The motor of a worn hip drive turns this small gear, which drives three planets. Heights are from the end face of the motor shaft.

- Planets: 60 teeth, module 0.4, 20 degree pressure angle, profile shift -0.3. Their axes lie 15 mm from the centre, and their teeth run from 0.5 to 4.5 mm up.
- Shaft: steel, 7 mm outside, with a 4 mm bore 7.5 mm deep.
- Torque 0.45 N·m peak, both ways, up to 667 rpm.
- The planets are already in place when the gear goes in, end first and out of sight.
- Greased, in a closed case. 80 a year.

A 15 mm centre distance at module 0.4 needs 75 teeth in the pair, so the sun has 15. Plain teeth would be undercut at that number. A shift of +0.3 avoids it and matches the planets' -0.3.

Each mesh carries 0.45/(3 x 0.003) = 50 N. These few teeth meet three planets every turn, so I hob them in 16MnCr5 and case-harden them. The face is 5 mm wide and covers the planets' 4 mm with 0.5 mm to spare at each end. A chamfer on the leading ends helps the teeth find their gaps.

A bore through so small a gear would leave hardly any wall, so it has a solid shank, 6 mm long. At 4 mm it lies below the 5.2 mm root circle, and the hob can run out over it. The shank is ground 0.02 mm oversize and pressed in. That grips with about 5 N·m, ten times the need.

The model, in FreeCAD:

```python
"""Sun pinion. Its shank is under the roots, so that the hob runs out. The end face of the motor shaft lies at z = 16; z points up"""

import math
import FreeCAD as App
import Part
from FreeCAD import Vector

LEAD_IN = 0.3
MODULE = 0.4
SUN = 15
SHIFT = 0.3
BACKLASH = 0.03
TOOTH_LEAD = 0.4
GEAR_Z = 16
GEAR_W = 5
SUN_SHANK = 4
SUN_SHANK_L = 6
GROUND_PRESS = 0.02


def polar(r, degrees, z):
    return Vector(r * math.cos(math.radians(degrees)), r * math.sin(math.radians(degrees)), z)


def flank(teeth, shift, thinning, radii):
    """Points of an involute flank as (radius, degrees from the tooth's middle); 20 degrees pressure angle."""
    pressure, pitch = math.radians(20), MODULE * teeth / 2
    base, involute = pitch * math.cos(pressure), lambda a: math.tan(a) - a
    half = (MODULE * (math.pi / 2 + 2 * shift * math.tan(pressure)) - thinning) / (2 * pitch) + involute(pressure)
    return [(r, math.degrees(half - involute(math.acos(min(base / r, 1))))) for r in radii]


def tip_radius(teeth, shift):
    return MODULE * (teeth / 2 + 1 + shift)


def spur(teeth, shift, z):
    tip = tip_radius(teeth, shift)
    root, edges = tip - 2.25 * MODULE, []
    points = flank(teeth, shift, BACKLASH, (root, (root + tip) / 2, tip))
    for k in range(teeth):
        rising, falling, after = ([polar(r, 360 * j / teeth + way * a, z) for r, a in points] for j, way in ((k, -1), (k, 1), (k + 1, -1)))
        edges += [Part.Arc(*rising).toShape(),
                  Part.Arc(rising[2], polar(tip, 360 * k / teeth, z), falling[2]).toShape(),
                  Part.Arc(*falling[::-1]).toShape(),
                  Part.LineSegment(falling[0], after[0]).toShape()]
    return Part.Face(Part.Wire(edges))


gear = spur(SUN, SHIFT, GEAR_Z).extrude(Vector(0, 0, GEAR_W))

# The chamfer on the teeth's upper ends; the cone's seam lies in a tooth gap
lead_r = tip_radius(SUN, SHIFT) - TOOTH_LEAD
lead = Part.makeCone(lead_r + GEAR_W, lead_r, GEAR_W, Vector(0, 0, GEAR_Z))
gear = gear.common(lead.rotated(Vector(0, 0, 0), Vector(0, 0, 1), 180 / SUN))

shank_end = GEAR_Z - SUN_SHANK_L
shank = Part.makeCylinder((SUN_SHANK + GROUND_PRESS) / 2, SUN_SHANK_L, Vector(0, 0, shank_end))
shank = shank.makeChamfer(LEAD_IN, [e for e in shank.Edges if abs(e.CenterOfMass.z - shank_end) < 0.01])

result = gear.fuse(shank).removeSplitter()
Part.show(result)
```
